Each of a patrol robot's two drive wheels is a bought alloy rim on a keyed shaft. This part joins them.

Axial datum: the shaft's shoulder, outward positive.
- Shaft: 25 h6, ending at 28. Key 8 wide and 20 long, from 4 to 24, standing 3 above the shaft.
- An M8 screw in the shaft's end presses a 34 mm washer against the part, which must be clamped to the shoulder.
- Rim: seats at 20 on a flat face, with a 40 mm centring bore. Six blind M8 threads on a 62 circle open towards the robot and take cap screws with heads 13 across and 8 high.
- A fixed housing of 66 mm diameter ends at −2.
- Torque 70 N m at peak; wheel load 330 N, tripled by knocks.
- Wet and salty. 240 a year.

Torque comes in through one key, so the bore decides the material. 70 N m at 12.5 mm radius is 5.6 kN. On the key's 12 mm of straight flank, 3 mm high, that is about 156 MPa: comfortable for C45, too much for soft aluminium.

The hub is turned from bar. A 10 mm flange of 82 mm diameter seats the rim at 20, and a 39.94 mm spigot centres it. The rim's threads open inward, so six 9 mm holes take screws from behind. The boss there is 44 mm across, which leaves 2.5 mm beside the screw heads; these end 4 mm from the housing.

At 29 mm the hub is 1 mm longer than the shaft's seat, so the washer clamps the hub and not the shaft. The keyway is broached right through. Zinc plating, with the fits masked, keeps off rust.

CAD program (CadQuery, mm):

```python
"""Wheel hub. z runs outward; the shaft's shoulder, the brief's datum, lies at z = 46."""

import cadquery as cq

CLEAR = {3: 3.4, 4: 4.5, 5: 5.5, 6: 6.6, 8: 9}
HUB_Z, HUB_FACE, HUB_END, HUB_PCD, HUB_PILOT = 46, 66, 75, 62, 40
BEARINGS = {"6205": (25, 52, 15), "6805": (25, 37, 7), "698": (8, 19, 6)}

r = BEARINGS["6205"][0] / 2

boss = (
    cq.Workplane("XY", origin=(0, 0, HUB_Z))
    .circle(22)
    .extrude(HUB_FACE - 10 - HUB_Z)
    .faces("<Z")
    .edges()
    .chamfer(1)
)
flange = (
    cq.Workplane("XY", origin=(0, 0, HUB_FACE - 10))
    .circle(41)
    .extrude(10)
    .edges("%CIRCLE")
    .chamfer(0.5)
)
pilot = (
    cq.Workplane("XY", origin=(0, 0, HUB_FACE))
    .circle(HUB_PILOT / 2 - 0.03)
    .extrude(HUB_END - HUB_FACE)
    .faces(">Z")
    .edges()
    .chamfer(1)
)
bore = cq.Workplane("XY", origin=(0, 0, HUB_Z)).circle(r).extrude(HUB_END - HUB_Z)

hub = (
    boss.union(flange)
    .union(pilot)
    .cut(bore)
    .edges("%CIRCLE")
    .edges(cq.selectors.RadiusNthSelector(0))
    .chamfer(0.5)
)

# DIN 6885 keyway
keyway = cq.Workplane("XY", origin=(0, 0, HUB_Z)).box(
    r + 3.3, 8, HUB_END - HUB_Z, centered=(False, True, False)
)
holes = (
    cq.Workplane("XY", origin=(0, 0, HUB_FACE))
    .polarArray(HUB_PCD / 2, 0, 360, 6)
    .circle(CLEAR[8] / 2)
    .extrude(-10)
)

result = hub.cut(keyway).cut(holes)
```
